The upper housing of a hobby servo covers its gears, carries the output shaft and bolts the servo to a tray. Heights are from the servo's floor and x from mid-length: it meets a 40.5 x 20.2 mm case, tapered to 40.1 x 19.8 at z = 27.7, whose lip measures 38.24 x 17.94; holds a 10 x 2.5 mm bearing at x = 10.25 from z = 36.0 (180 N at stall) with a 5.9 mm shaft leaving upward to an arm above z = 40.2; and seats two 3.5 x 1.7 pin bushes at x = -0.75 and -9.75, faces at z = 35.5. A 2 mm pin circling the shaft at radius 6.2, tip at z = 35.5 after a 0.45 mm taper, must be stopped 90° either side of +x against 158 N; tray holes are 4.4 mm on 48.5 x 10, 2 mm screws arrive from below at (±17.9, ±7.9) up to z = 33.4, 1.7 mm screws pass down at (3.45, ±8.1), and the yearly need is 100,000.

One moulding in PA6-GF30 holds the bearing, both bushes and the stops, so their positions depend on a single tool. Walls of 1.1 mm fit over the lip with 0.03 mm of play a side.

The bearing reaches z = 38.5, above the 38.0 mm roof, so a stepped boss rises round it to 40.2. Six sloping ribs brace the boss against the arm's side load. The bearing's seat is 9.97 mm, a light press on the standing ring.

Each stop is a rib hollowed to cradle the pin. The cradle is 1.67 mm wide and takes the top 2.2 mm of the pin. The last 0.45 mm of that tapers and doesn't bear, so the pressure is 158 / (1.67 x 1.75) = 54 MPa. A buttress ties each rib to the sleeve of the nearby 1.7 mm screw.

The tray tabs are 2.4 mm thick and lie on the parting plane, with a gusset above each. Slots of 2.3 mm open the holes to the ends, so rubber mounts can be slipped in. The 2 mm screws cut their thread in 1.6 mm pilots.

CAD program (build123d, mm):

```python
"""Top case."""

from collections import namedtuple
from math import radians, tan
from build123d import *

UP = (Align.CENTER, Align.CENTER, Align.MIN)
DOWN = (Align.CENTER, Align.CENTER, Align.MAX)
LENGTH = 40.5
WIDTH = 20.2
UPPER_SEAM = 27.7
SHOULDER = 35.8
TOP = 38.0
WALL, PIN_DRAFT = 1.1, 0.6
DRAFT = 0.5  # degrees; the case below leans in toward this one, and so stands 0.2 inside it where they meet
TOP_CORNER_R = 0.6
EDGE_R = 0.2
LEAD_IN = 0.3
GAP = 0.1  # between faces that must not touch
TAB_SPAN, TAB_T, TAB_R = 54.8, 2.4, 2.2
MOUNT_X, MOUNT_Y, MOUNT_D, MOUNT_SLOT = 48.5, 10, 4.4, 2.3
GUSSET_T, GUSSET_H, GUSSET_TOE = 0.9, 4.2, 26.9
CROWN_R, CROWN_LEAN, RAMP_RUN = 9.8, 4, 3.2
BOSS_D, BOSS_TOP, CAP_D, CAP_TOP, CAP_R, SHAFT_HOLE_D = 12.9, 39.3, 11.1, 40.2, 0.4, 6.2
RIBS, RIB_T, RIB_REACH, RIB_TOE = 6, 0.9, 9.4, 0.2
LAND_X, LAND_L, LAND_W, LAND_H = -15.0, 3.4, 17.8, 0.2
Gear = namedtuple("Gear", "module teeth shift")
MOTOR_PINION, WHEEL_1 = Gear(0.3, 10, 0.4), Gear(0.3, 50, -0.4)
PINION_3, OUTPUT_WHEEL = Gear(0.4, 13, 0.5), Gear(0.4, 42, -0.5)


def centres(pinion, wheel):
    return pinion.module * (pinion.teeth + wheel.teeth) / 2


OUTPUT_X = LENGTH / 2 - 10
CENTRE_X = OUTPUT_X - centres(PINION_3, OUTPUT_WHEEL)
MOTOR_X = CENTRE_X - centres(MOTOR_PINION, WHEEL_1)
BUSH_L = 1.7
BUSH_SEAT = 3.47
BUSH_BOSS_D = 5.4
TOP_BUSH_Z = 35.5
STOP_PIN_D = 2
STOP_PIN_R = 6.2
STOP_T, STOP_FACE, STOP_INNER, STOP_Z = 2.0, 0.55, 4.6, 33.3
BUTTRESS_T, BUTTRESS_Y, BUTTRESS_L = 1.3, 6.4, 5.2
Bearing = namedtuple("Bearing", "bore outside width ring")
UPPER_BEARING = Bearing(6, 10, 2.5, 0.65)
UPPER_SEAT_D = UPPER_BEARING.outside - 0.03
UPPER_BEARING_Z, BEARING_RING_D, BEARING_RELIEF_D, BEARING_RELIEF_H = 36.0, 12.6, 8.4, 0.5
POST_R = 2.0
CEILING = TOP - 1.2
Screw = namedtuple("Screw", "d length head_d head_h")
CASE_SCREW = Screw(2, 32, 3.5, 1.0)
TOP_SCREW_X, TOP_SCREW_Y, TOP_SCREW_SEAT, TOP_SCREW_SINK_D = 3.45, 8.1, 37.2, 3.7
SLEEVE_R = 1.75
SMALL_CLEAR = 1.85
CASE_SCREW_X = 17.9
CASE_SCREW_Y = 7.9
NOTCH_H = 1.4
CASE_CLEAR, CASE_PILOT, TIP_ROOM = 2.2, 1.6, 0.7
CASE_SCREWS = [(x * CASE_SCREW_X, y * CASE_SCREW_Y) for x in (-1, 1) for y in (-1, 1)]
TOP_SCREWS = [(TOP_SCREW_X, y * TOP_SCREW_Y) for y in (-1, 1)]
PIN_PLACES = [(CENTRE_X, 0), (MOTOR_X, 0)]


def level(z):
    return Plane.XY.offset(z)


def at_height(places, z):
    return [(x, y, z) for x, y in places]


def mouth(d, lead=LEAD_IN):
    """The lead-in of a bore that runs from z = 0 along +Z."""
    with BuildPart() as funnel:
        Cone(d / 2 + lead, d / 2, lead, align=UP)
    return funnel.part


def room(length, width, post_r):
    """A rectangle less the four corner posts of the case screws."""
    beyond = 3
    with BuildSketch() as outline:
        Rectangle(length, width)
        with GridLocations(2 * (CASE_SCREW_X + beyond), 2 * (CASE_SCREW_Y + beyond), 2, 2):
            RectangleRounded(2 * (post_r + beyond), 2 * (post_r + beyond), post_r, mode=Mode.SUBTRACT)
    return outline.sketch


def cored(d, depth):
    """A core pin's hole along +Z, with its draft: d across at its far end."""
    with BuildPart() as hole:
        Cone(d / 2 + depth * tan(radians(PIN_DRAFT)), d / 2, depth, align=UP)
    return hole.part


def rib(profile, thickness):
    """A drafted rib along +X, from its side profile of (x, z) corners."""
    xs, zs = zip(*profile)
    with BuildPart() as web:
        with BuildSketch(level(min(zs))):
            with Locations(((min(xs) + max(xs)) / 2, 0)):
                Rectangle(max(xs) - min(xs) + 1, thickness)
        extrude(amount=max(zs) - min(zs) + 0.5, taper=2 * DRAFT)
        with BuildSketch(Plane.XZ):
            Polygon(*profile, align=None)
        extrude(amount=thickness, both=True, mode=Mode.INTERSECT)
    return web.part


def crown(inset):
    """The raised roof over the gears: round at the output, with a ramp at the motor end."""
    r, foot = CROWN_R - inset, SHOULDER - inset
    start = -LENGTH / 2 + EDGE_R + inset
    with BuildPart() as roof:
        with BuildSketch(level(foot)):
            with Locations((OUTPUT_X, 0)):
                Circle(r)
                Rectangle(LENGTH, 2 * r, align=(Align.MAX, Align.CENTER))
        extrude(amount=TOP - SHOULDER, taper=CROWN_LEAN)
        with BuildSketch(Plane.XZ):
            Polygon((start, foot), (LENGTH, foot), (LENGTH, TOP - inset), (start + RAMP_RUN, TOP - inset), align=None)
        extrude(amount=WIDTH, both=True, mode=Mode.INTERSECT)
        fillet([edge for edge in roof.edges() if edge.center().Z > foot + GAP], EDGE_R)
    return roof.part


def gear_room():
    """The hollow of the top case, without its ceiling bosses."""
    with BuildPart() as hollow:
        with BuildSketch(level(UPPER_SEAM)):
            add(room(LENGTH - 2 * WALL, WIDTH - 2 * WALL, POST_R))
            with Locations(*TOP_SCREWS):
                Circle(SLEEVE_R, mode=Mode.SUBTRACT)
        extrude(amount=CEILING - UPPER_SEAM, taper=DRAFT)
        with BuildPart(mode=Mode.INTERSECT):
            Box(LENGTH, WIDTH, SHOULDER - WALL, align=UP)
            add(crown(WALL))
    return hollow.part


tab_top = UPPER_SEAM + TAB_T
with BuildPart() as case:
    # Tabs, body and gussets
    with BuildSketch(level(UPPER_SEAM)):
        RectangleRounded(TAB_SPAN, WIDTH, TAB_R)
    extrude(amount=TAB_T, taper=DRAFT)
    fillet(case.edges().group_by(Axis.Z)[-1], EDGE_R)
    with BuildSketch(level(UPPER_SEAM)):
        with GridLocations(MOUNT_X, MOUNT_Y, 2, 2):
            Circle(MOUNT_D / 2)
        with GridLocations(TAB_SPAN, MOUNT_Y, 2, 2):
            Rectangle(TAB_SPAN - MOUNT_X, MOUNT_SLOT)
    extrude(amount=TAB_T, mode=Mode.SUBTRACT)
    with BuildSketch(level(UPPER_SEAM)):
        RectangleRounded(LENGTH, WIDTH, TOP_CORNER_R)
    extrude(amount=SHOULDER - UPPER_SEAM, taper=DRAFT)
    fillet(case.edges().group_by(Axis.Z)[-1], EDGE_R / 2)
    gusset = rib([(LENGTH / 2 - EDGE_R, tab_top), (GUSSET_TOE, tab_top), (LENGTH / 2 - EDGE_R, tab_top + GUSSET_H)], GUSSET_T)
    with PolarLocations(0, 2):
        add(gusset)

    # Crown, land and ribbed output boss
    add(crown(0))
    with Locations((LAND_X, 0, TOP)):
        Box(LAND_L, LAND_W, LAND_H, align=UP)
    with BuildSketch(level(TOP)):
        with Locations((OUTPUT_X, 0)):
            Circle(BOSS_D / 2)
    extrude(amount=BOSS_TOP - TOP, taper=2)
    with BuildSketch(level(BOSS_TOP)):
        with Locations((OUTPUT_X, 0)):
            Circle(CAP_D / 2)
    extrude(amount=CAP_TOP - BOSS_TOP, taper=2)
    fillet(case.edges().group_by(Axis.Z)[-1], CAP_R)
    brace = rib([(CAP_D / 2 + EDGE_R, TOP), (RIB_REACH, TOP), (RIB_REACH, TOP + RIB_TOE), (BOSS_D / 2 - EDGE_R / 2, BOSS_TOP), (CAP_D / 2 + EDGE_R, BOSS_TOP)], RIB_T)
    with Locations((OUTPUT_X, 0)):
        with PolarLocations(0, RIBS):
            add(brace)

    # Gear room with bearing ring, bush bosses and the two stops
    add(gear_room(), mode=Mode.SUBTRACT)
    with BuildSketch(level(CEILING)):
        with Locations((OUTPUT_X, 0)):
            Circle(BEARING_RING_D / 2)
        with Locations(((MOTOR_X + OUTPUT_X) / 2, 0)):
            Rectangle(OUTPUT_X - MOTOR_X, WALL)
    extrude(amount=UPPER_BEARING_Z - CEILING)
    with Locations(*at_height(PIN_PLACES, CEILING)):
        Cylinder(BUSH_BOSS_D / 2, CEILING - TOP_BUSH_Z - GAP, align=DOWN)
    stop_l = CROWN_R - WALL / 2 - STOP_INNER
    with BuildSketch(level(CEILING)):
        with Locations((OUTPUT_X - STOP_FACE, 0)):
            with GridLocations(0, 2 * STOP_INNER + stop_l, 1, 2):
                Rectangle(STOP_T, stop_l, align=(Align.MAX, Align.CENTER))
            with GridLocations(0, 2 * BUTTRESS_Y, 1, 2):
                Rectangle(BUTTRESS_L, BUTTRESS_T, align=(Align.MAX, Align.CENTER))
    extrude(amount=CEILING - STOP_Z, dir=(0, 0, -1), taper=DRAFT)
    with Locations((OUTPUT_X, STOP_PIN_R, STOP_Z), (OUTPUT_X, -STOP_PIN_R, STOP_Z)):
        add(cored(STOP_PIN_D, UPPER_BEARING_Z - STOP_Z), mode=Mode.SUBTRACT)

    # Bearing and bush seats
    with Locations((OUTPUT_X, 0, UPPER_BEARING_Z)):
        Cylinder(UPPER_SEAT_D / 2, UPPER_BEARING.width, align=UP, mode=Mode.SUBTRACT)
        Cylinder(UPPER_SEAT_D / 2 + LEAD_IN, UPPER_BEARING_Z - STOP_Z, align=DOWN, mode=Mode.SUBTRACT)
        add(mouth(UPPER_SEAT_D), mode=Mode.SUBTRACT)
        Cylinder(BEARING_RELIEF_D / 2, UPPER_BEARING.width + BEARING_RELIEF_H, align=UP, mode=Mode.SUBTRACT)
        Cylinder(SHAFT_HOLE_D / 2, CAP_TOP - UPPER_BEARING_Z, align=UP, mode=Mode.SUBTRACT)
    with Locations(*at_height(PIN_PLACES, TOP_BUSH_Z)):
        Cylinder(BUSH_SEAT / 2, BUSH_L, align=UP, mode=Mode.SUBTRACT)
    with Locations(*at_height(PIN_PLACES, TOP_BUSH_Z + GAP)):
        add(mouth(BUSH_SEAT), mode=Mode.SUBTRACT)

    # Screw holes
    with Locations(*at_height(TOP_SCREWS, TOP)):
        Hole(TOP_SCREW_SINK_D / 2, TOP - TOP_SCREW_SEAT)
    with Locations(*at_height(TOP_SCREWS, UPPER_SEAM)):
        add(cored(SMALL_CLEAR, TOP_SCREW_SEAT - UPPER_SEAM), mode=Mode.SUBTRACT)
    with Locations(*at_height(CASE_SCREWS, UPPER_SEAM)):
        Cylinder(CASE_PILOT / 2, NOTCH_H + CASE_SCREW.length + TIP_ROOM - UPPER_SEAM, align=UP, mode=Mode.SUBTRACT)
        Cone(CASE_CLEAR / 2, CASE_PILOT / 2, TIP_ROOM, align=UP, mode=Mode.SUBTRACT)

result = case.part
```
